- Carries a small switch box on the front of a toy gearmotor.
- Datum: centre of the first socket; x along the beam, 9 mm grid.
- Gearmotor behind: split pins at x = 0 and 36. Switch box in front: two split pegs at x = 9 and 27.
- Pins and pegs are 4.9 to 5.0 mm thick. Their barbs spread to 5.7 mm, are 2.2 mm wide, and catch 7.8 mm from the face they enter. Pin collars have two tabs, 6.3 mm across and 1.1 mm high. All tabs and barbs point along x.
- A child pushes the switch along x with up to 5 N, 18 mm in front of the beam. A pin lets go at about 10 N.
- Assembled and pulled apart by hand, many times. Indoors.
- 100,000 a year.

Five sockets on the grid cover both pairs and leave the middle one free. With the motor's pins at the ends, a 5 N push acts 27 mm from the motor's face and puts 5 x 27 / 36 = 3.8 N on a pin. On the box's pegs it is 5 x 18 / 18 = 5 N. Both are under the 10 N at which a pin lets go.

The barbs catch at 7.8 mm, so the beam is 9 mm thick with a 1.2 mm deep notched mouth in each face. One mouth takes the collar, the other the barbs. All tabs point along the beam, so each mouth has only two notches, lengthwise. The side walls then keep about 1.7 mm at the mouth, where a cross notch would leave about 0.9 mm in the 8.6 mm width.

ABS is stiff, tough and cheap to mould. Three-cornered pockets, 3.6 mm deep, core the lumps between sockets from both faces and leave a 1.8 mm web. Each bore guides over its middle 3 mm and opens by draft to the faces.

The part in FreeCAD (millimetres):

```python
"""Beam. The origin is the centre of the middle socket, at half the thickness; the first socket, the brief's datum, lies at x = -18."""

import FreeCAD as App
import Part
from FreeCAD import Vector
from math import asin, degrees, radians, sqrt, tan

RIB_DRAFT = 0.5  # outer walls, bores and three-cornered pockets
LAND = 3  # the part of a bore that guides has no draft
LEAD_IN = 0.3
PITCH = 9
BORE = 5
BOSS_D = 8.6
MOUTH_D, MOUTH_DEPTH = 5.2, 1.2
NOTCH_SPAN, NOTCH_W = 6.7, 2.6  # the notches leave a wall of 0.9
BEAM_HOLES = 5
CORE_BASE, CORE_H, CORE_DEPTH = 4, 1.6, 3.6  # the three-cornered pockets

UP = Vector(0, 0, 1)


def ring(arcs):
    """A closed wire of the arcs, with straight lines from each to the next."""
    edges = []
    for arc, following in zip(arcs, arcs[1:] + arcs[:1]):
        edges += [arc, Part.makeLine(arc.Vertexes[-1].Point, following.Vertexes[0].Point)]
    return Part.Wire(edges)


def rect(half_l, half_w, z, r, inset=0):
    """A rounded rectangle at height z, moved inward by the inset."""
    x, y = half_l - r, half_w - r
    corners = ((x, y, 0), (-x, y, 90), (-x, -y, 180), (x, -y, 270))
    return ring([Part.makeCircle(r - inset, Vector(cx, cy, z), UP, start, start + 90) for cx, cy, start in corners])


def mouth(x, y, z, down):
    """The notched mouth of the set's socket with its lead-in, sunk into a face at height z."""
    sections = []
    for depth, over, span_over in ((0, 2 * LEAD_IN, 0.1), (LEAD_IN, 0, 0), (MOUTH_DEPTH, -0.06, -0.06)):
        centre = Vector(x, y, z - depth if down else z + depth)
        half_notch = (NOTCH_W + over) / 2
        r_notch = (NOTCH_SPAN + span_over) / 2
        r_mouth = (MOUTH_D + 0.06 + over) / 2
        a = degrees(asin(half_notch / r_notch))
        b = degrees(asin(half_notch / r_mouth))
        sections.append(ring([
            Part.makeCircle(r_notch, centre, UP, -a, a),
            Part.makeCircle(r_mouth, centre, UP, b, 180 - b),
            Part.makeCircle(r_notch, centre, UP, 180 - a, 180 + a),
            Part.makeCircle(r_mouth, centre, UP, 180 + b, 360 - b),
        ]))
    return Part.makeLoft(sections, True, True)


def flare(length):
    """How much wider a drafted bore gets over that length."""
    return 2 * length * tan(radians(RIB_DRAFT))


def bore_through(d, x, y, length):
    """A bore centred on z = 0, which opens from its land toward both faces."""
    lead = (length - LAND) / 2
    land = Part.makeCylinder(d / 2, LAND, Vector(x, y, -LAND / 2))
    leads = [
        Part.makeCone(d / 2, (d + flare(lead)) / 2, lead, Vector(x, y, side * LAND / 2), Vector(0, 0, side))
        for side in (-1, 1)
    ]
    return land.multiFuse(leads)


def socket_through(x, y, length):
    """What a socket takes out of a piece of that length, centred on z = 0."""
    return bore_through(BORE, x, y, length).multiFuse([
        mouth(x, y, length / 2, True),
        mouth(x, y, -length / 2, False),
    ])


def edge_cores():
    """The three-cornered pockets between two sockets, in both faces, at the +y edge of a beam."""
    base = BOSS_D / 2 - 1.15
    cores = []
    for side in (-1, 1):
        sections = []
        for depth in (0, CORE_DEPTH):
            inset = depth * tan(radians(RIB_DRAFT))
            z = side * (PITCH / 2 - depth)
            wide = CORE_BASE / 2 - inset * (sqrt(2) + 1)
            narrow = CORE_BASE / 2 - CORE_H - inset * (sqrt(2) - 1)
            y_wide, y_narrow = base - inset, base - CORE_H + inset
            sections.append(Part.makePolygon([
                Vector(-narrow, y_narrow, z),
                Vector(narrow, y_narrow, z),
                Vector(wide, y_wide, z),
                Vector(-wide, y_wide, z),
                Vector(-narrow, y_narrow, z),
            ]))
        cores.append(Part.makeLoft(sections, True, True))
    return cores


def row(columns):
    return [(i - (columns - 1) / 2) * PITCH for i in range(columns)]


def straight_beam(holes):
    half_l, half_w = (holes - 1) * PITCH / 2 + BOSS_D / 2, BOSS_D / 2
    r = BOSS_D / 2 - 0.2
    inset = PITCH / 2 * tan(radians(RIB_DRAFT))
    # The outline, raised to both sides of z = 0 with draft.
    beam = Part.makeLoft([
        rect(half_l, half_w, -PITCH / 2, r, inset),
        rect(half_l, half_w, 0, r),
        rect(half_l, half_w, PITCH / 2, r, inset),
    ], True, True)
    for x in row(holes):
        beam = beam.cut(socket_through(x, 0, PITCH))
    cores = []
    for x in row(holes - 1):
        for angle in (0, 180):
            for core in edge_cores():
                cores.append(core.rotated(Vector(0, 0, 0), UP, angle).translated(Vector(x, 0, 0)))
    return beam.cut(cores)


result = straight_beam(BEAM_HOLES)
Part.show(result)
```
